It holds a drone's rotor motor and swings with it round the end of a boom. Origin at the pivot; x along the shaft towards the servo, z along the thrust line.
- Shaft: 7.02 mm seat from x -3 to 9, then a collar; 2 mm cross pin at x 0.
- Free along the shaft: x -3.4 to 11.
- Head fairing: its nose reaches 33 mm from the pivot, and its slot is 7.2 mm wide.
- Motor: four M3 on a 25 mm circle, at 45 degrees to the shaft. Its 60 mm bell starts 5.5 mm beyond the mounting face. Leave 0.5 mm free over its 10 mm shaft end.
- Three 3 mm motor leads need tying just outside the bell's rim, clear of it.
- Loads: 60 N thrust, 1.7 N m motor torque, 2.8 N m against stop pins 10 to 12 mm from the pivot.
- Thrust line through the pivot.
- 400 a year.

The slot allows only a thin blade, so I make one 6 mm thick and 16 wide and mill it in one piece with the motor's plate from 6061. A bolted joint would have no room there. The motor's 1.7 N m twists the blade with about 11 MPa.

The mounting face lies 40 mm from the pivot and the plate is 3.5 mm thick, so the plate passes the fairing's nose with 3.5 mm to spare, and the motor's screw heads with about 1.8. The plate is 38 mm round, and a 12 mm recess, 0.8 deep, clears the motor's shaft end.

A 12 mm hub on the servo's side lengthens the bore to the shaft's full 12 mm seat. The bore is reamed to 7.00 for a press fit, and the cross pin's hole runs through the blade's width.

An ear, 13 mm wide, reaches 38.5 mm out. Two notches at 34 mm hold a cable tie, beyond the bell's 30 mm rim. Flat under the ear, the leads stay 2.5 mm clear of the bell.

CAD program (CadQuery, mm):

```python
"""Motor cradle."""

import cadquery as cq

EAR = (38.5, 13)
EAR_R = 9.5
TIE_X = 34
TIE_NOTCH = (5, 7.5)
CRADLE_BORE = 7
CRADLE_HUB = 12
HUB_END = 9
CRADLE_T, CRADLE_W, CRADLE_TOP, CRADLE_DROP, CRADLE_PLATE, CRADLE_D, CRADLE_CHAMFER = 6, 16, 9, 40, 3.5, 38, 2
MOTOR_PCD = 25
SIDES = (("Left", 1), ("Right", -1))


def motor_holes():
    return [(a * MOTOR_PCD / 8 ** 0.5, b * MOTOR_PCD / 8 ** 0.5) for a in (1, -1) for b in (1, -1)]


def cradle_plate():
    """The motor's plate, and the ear that its lead is tied to."""
    base = cq.Workplane("XY", origin=(0, 0, -CRADLE_DROP))
    ear = base.center(EAR[0] / 2, 0).rect(*EAR).extrude(CRADLE_PLATE)
    corners = cq.selectors.BoxSelector(
        (1, -EAR[1], -CRADLE_DROP), (CRADLE_D / 2 - 0.1, EAR[1], CRADLE_PLATE - CRADLE_DROP)
    )
    return (
        base.circle(CRADLE_D / 2).extrude(CRADLE_PLATE)
        .union(ear)
        .edges("|Z").edges(corners).fillet(EAR_R)
        .faces(">Z").workplane(origin=(0, 0, 0))
        .pushPoints([(TIE_X, s * TIE_NOTCH[1]) for _, s in SIDES]).hole(TIE_NOTCH[0])
        .faces(">Z").workplane(origin=(0, 0, 0))
        .pushPoints(motor_holes()).hole(3.4)
    )


cradle = (
    cq.Workplane("XY", origin=(0, 0, -CRADLE_DROP))
    .rect(CRADLE_T, CRADLE_W).extrude(CRADLE_DROP + CRADLE_TOP)
    .edges("|X and >Z").chamfer(CRADLE_CHAMFER)
    .union(cq.Workplane("YZ").circle(CRADLE_HUB / 2).extrude(HUB_END))
    .union(cradle_plate())
    .cut(cq.Workplane("XY", origin=(0, 0, -CRADLE_DROP)).circle(12 / 2).extrude(0.8))  # clears the motor's shaft
    .cut(cq.Workplane("YZ").circle(CRADLE_BORE / 2).extrude(HUB_END, both=True))
    .cut(cq.Workplane("XZ").circle(2 / 2).extrude(CRADLE_W, both=True))
)

result = cradle
```
